- The job: take torque from an 8-tooth pinion and pass it to a steel pinion on the wheel's own axis, in the second step of a micro servo's gear train.
- Driving pinion: brass, module 0.3, 20 degrees, profile shift +0.55, axis 5.98 mm away, teeth from z -0.2 to 1.1. The ratio is 4:1.
- Steel pinion: its hub runs from z -0.05 to 1.0 and has nine teeth of module 0.3, shift +0.6, turned down to 2.84 mm.
- z = 0 is the wheel's underside. A case rim lies at z -0.15 and another wheel at z 1.2.
- Screw posts stand 5.13 mm from the axis.
- 46 mN m at stall, a quarter of that for long.
- 30,000 a year, running in grease.

A 4:1 ratio from eight teeth means 32, at module 0.3. The shift is -0.55 to match the pinion, which gives 9.87 mm over the tips and leaves 0.2 mm to the screw posts.

At stall the teeth see 46 / 4.8 = 9.6 N on a 1 mm face. At the lasting load the flanks bear about 360 MPa, which brass takes, so the wheel needs no hardening. The 1 mm face also leaves 0.2 mm to the wheel above.

The hub's turned-down teeth are the drive, so the bore is a matching nine-tooth socket, made 0.02 mm tight on the hub's diameter. It is drilled 2.45 mm, clear of the hub's roots, and then broached. Torque goes through the teeth, and the press only holds the wheel in place. The blank is turned, and the outer teeth are hobbed.

The model, in FreeCAD:

```python
"""Centre wheel."""

from math import acos, cos, degrees, pi, radians, sin, tan

import FreeCAD as App
import Part
from FreeCAD import Vector

MESH_2 = (8, 32, 0.55)
MESH_3 = (9, 31, 0.6)
MODULE, PRESSURE_ANGLE, BACKLASH = 0.3, 20, 0.02
PINION_ADDENDUM = 0.8  # modules: the shifted pinions are topped to keep a land on their tips
CENTRE_FACE = 1
HUB_STEP = 0.7
HUB_PRESS = 0.02
ROOT_CLEAR = 0.15
GEAR_CHAMFER = 0.1

ORIGIN, Z_AXIS = Vector(0, 0, 0), Vector(0, 0, 1)


def polar(r, angle):
    return Vector(r * cos(radians(angle)), r * sin(radians(angle)), 0)


def pinion_of(mesh):
    """Teeth, shift, addendum."""
    return mesh[0], mesh[2], PINION_ADDENDUM


def wheel_of(mesh):
    return mesh[1], -mesh[2], 1


def tip_diameter(teeth, shift, addendum):
    return MODULE * (teeth + 2 * (shift + addendum))


def gear_outline(teeth, shift, addendum):
    """Involute teeth with rounded roots, the first one on +x."""
    alpha = radians(PRESSURE_ANGLE)
    pitch_r = MODULE * teeth / 2
    base_r, tip_r = pitch_r * cos(alpha), tip_diameter(teeth, shift, addendum) / 2
    root_r = pitch_r + (shift - 1.25) * MODULE
    thickness = MODULE * (pi / 2 + 2 * shift * tan(alpha)) - BACKLASH

    def half_angle(r):
        roll = acos(min(base_r / r, 1))
        return degrees(thickness / (2 * pitch_r) + tan(alpha) - alpha - tan(roll) + roll)

    flank = [(r, half_angle(r)) for r in (base_r, (base_r + tip_r) / 2, tip_r)]
    step = 360 / teeth
    edges = []
    for k in range(teeth):
        rising = [polar(r, k * step - a) for r, a in flank]
        falling = [polar(r, k * step + a) for r, a in reversed(flank)]
        next_base = polar(base_r, (k + 1) * step - flank[0][1])
        edges.append(Part.Arc(*rising).toShape())
        edges.append(Part.Arc(rising[-1], polar(tip_r, k * step), falling[0]).toShape())
        edges.append(Part.Arc(*falling).toShape())
        edges.append(Part.Arc(falling[-1], polar(root_r, (k + 0.5) * step), next_base).toShape())
    return Part.Face(Part.Wire(edges))


def hub_diameter(mesh):
    return tip_diameter(*pinion_of(mesh)) - HUB_STEP


def pilot_diameter(mesh):
    """The drilled hole of the wheel that sits on this mesh's pinion: a stock drill, clear of the roots."""
    teeth, shift, _ = pinion_of(mesh)
    return round(20 * (tip_diameter(teeth, shift, -1.25) + ROOT_CLEAR)) / 20


def hub_outline(mesh, press=0):
    """A pinion's teeth where they are turned down for its wheel."""
    disc = Part.Face(Part.Wire(Part.makeCircle((hub_diameter(mesh) - press) / 2)))
    # the circle starts in a gap, so that no tooth tip is split
    disc = disc.rotated(ORIGIN, Z_AXIS, 180 / mesh[0])
    return gear_outline(*pinion_of(mesh)).common(disc).Faces[0]


def make_wheel(mesh, face, next_mesh, turn=0):
    """Driven in mesh; its bore is splined to the pinion of next_mesh, which stands turned by turn against it."""
    pilot_r = pilot_diameter(next_mesh) / 2
    wheel = gear_outline(*wheel_of(mesh)).extrude(Vector(0, 0, face))
    wheel = wheel.cut(Part.makeCylinder(pilot_r, face))
    wheel = wheel.cut(
        Part.makeCone(pilot_r, pilot_r + GEAR_CHAMFER, GEAR_CHAMFER, Vector(0, 0, face - GEAR_CHAMFER))
    )
    spline = hub_outline(next_mesh, HUB_PRESS).extrude(Vector(0, 0, face))
    wheel = wheel.cut(spline.rotated(ORIGIN, Z_AXIS, turn))
    return wheel.removeSplitter()


CENTRE_WHEEL = (MESH_2, CENTRE_FACE, MESH_3, -180 / MESH_2[1])

result = make_wheel(*CENTRE_WHEEL)
Part.show(result)
```
